On a chain-lifted fork truck each lifting chain has one fixed end. The part wanted here holds that end and also steadies the hydraulic ram beside it.

Measure x from the fork face (forward positive), y from the ram's own axis, z from the floor, in mm.

- Wall to mount on: face at x -162, with a spanner opening 52 wide and 64 high, centred at y 0, z 910.
- Chain anchor: vertical M12 stem at x -148, y 0, with a nut above and one below. The lower nut bears at z 900; up to 30 may lie between the nuts. Nuts are 18 across flats.
- Pull: 8.8 kN upward.
- Ram barrel: 55 in diameter, axis at x -100, lowered in from above. Leave it about 2 all round.
- A lug on the moving carriage passes at x -63. Stay behind x -68. On the outer side the carriage also passes at y 48, ahead of x -140.
- 400 a year, indoors.

The chain pulls only 14 mm from the wall, so the moment is 8.8 kN x 14 mm = 123 N m. The plate is 20 mm of S355, laser-cut, and its wings reach 62 mm to each side. Outside the spanner opening that leaves 36 mm of weld length a side; the section there has 4,800 mm³ and sees 26 MPa. The welds also stay clear of the nuts.

The barrel passes through a 59 mm hole. A closed ring round it would need metal in front of x -70, where the carriage's lug goes by. The plate therefore ends at x -78 and the hole is open there by 39 mm. That is less than the barrel's 55 mm, so the barrel cannot move out forward. A 13.5 mm hole takes the anchor.

The part in CadQuery (millimetres):

```python
"""Ram bracket."""

import cadquery as cq

BULK_X = -162
RAM_X = -100
BARREL_D = 55
BRACKET_Z = 900
BRACKET_WING = 62
LUG_T = 20
CHAIN_R = 48
CLEAR = {3: 3.4, 4: 4.5, 5: 5.5, 6: 6.6, 8: 9, 10: 11, 12: 13.5, 16: 17.5}


def both_ways(half):
    """An outline that is symmetric in its second coordinate, from its half."""
    return [*half, *((a, -b) for a, b in reversed(half) if b)]


def make_ram_bracket():
    # steadies the barrel, and holds the chain's fixed end; it is welded along its wings, clear of the nuts
    return (
        cq.Workplane("XY", origin=(0, 0, BRACKET_Z))
        .polyline(both_ways([(BULK_X, BRACKET_WING), (BULK_X + 10, BRACKET_WING), (BULK_X + 20, 40), (RAM_X + 22, 40)]))
        .close()
        .extrude(LUG_T)
        .edges("|Z and >X")
        .fillet(4)
        .faces(">Z")
        .workplane(origin=(RAM_X, 0, 0))
        .hole(BARREL_D + 4)
        .pushPoints([(-CHAIN_R, 0)])
        .hole(CLEAR[12])
    )


result = make_ram_bracket()
```
